Drives in a small robot arm are bolted to acrylic plates by M3 studs and screws that come in from outside and are taken out again for service. The inner side can't be reached once the servo is in. Something must give them a thread.

- Plate: 2.85 to 3.15 mm thick, with a 5.0 mm round hole.
- Outer face: the next plate lies flat against it, so nothing may stand out there.
- Inner face: a servo case slides past 0.7 mm above it.
- The nut or screw is tightened to 0.15 N m, about 250 N of pull towards the outside.
- Sideways load: up to 67 N.
- Quantity: nine an arm, 1,350 a year.

A thread cut in 3 mm acrylic would wear and crack with repeated use, so this is a flanged brass bush tapped M3. Free-cutting brass turns and taps in one set-up from bar.

The flange sits inside and takes the pull. It is 7 mm across and only 0.5 mm thick, which leaves 0.2 mm under the passing servo. Its ring on the plate measures 18.8 mm², so 250 N presses with 13 MPa. The flange's root sees 250 / (π × 4.8 × 0.5) = 33 MPa in shear, which brass stands. Bending is harder on it: the pull acts 0.6 mm out from the root, which makes 250 × 0.6 / (π × 4.8 × 0.5² / 6) = 240 MPa. Half-hard C360 bar yields at about 310 MPa and stands that too; annealed bar wouldn't, so the bar must be half-hard.

The body is 4.8 mm across, leaving 0.1 mm all round for epoxy, which also stops it turning. At 2.7 mm long it ends 0.15 mm inside the thinnest plate. Thread runs through the full 3.2 mm, and a 0.3 mm chamfer leads the body in.

CAD program (build123d, mm):

```python
"""Bracket insert. Tapped M3. Its flange draws its plate against the next one, and its stud or screw comes out from outside.
z = 0 is the flange's free face, on the servo's side, and +z points to the plate's outer face."""

from build123d import *

M3 = 3
INSERT_D, INSERT_L, INSERT_FLANGE_D, INSERT_FLANGE_T = 4.8, 2.7, 7, 0.5  # body, then flange: diameter and length of each
BUSH_CHAMFER = 0.3
ON_FLOOR = (Align.CENTER, Align.CENTER, Align.MIN)

with BuildPart() as insert:
    Cylinder(INSERT_FLANGE_D / 2, INSERT_FLANGE_T, align=ON_FLOOR)
    Cylinder(INSERT_D / 2, INSERT_FLANGE_T + INSERT_L, align=ON_FLOOR)
    chamfer(insert.edges().sort_by(Axis.Z)[-1], BUSH_CHAMFER)
    Hole(M3 / 2)

result = insert.part
```
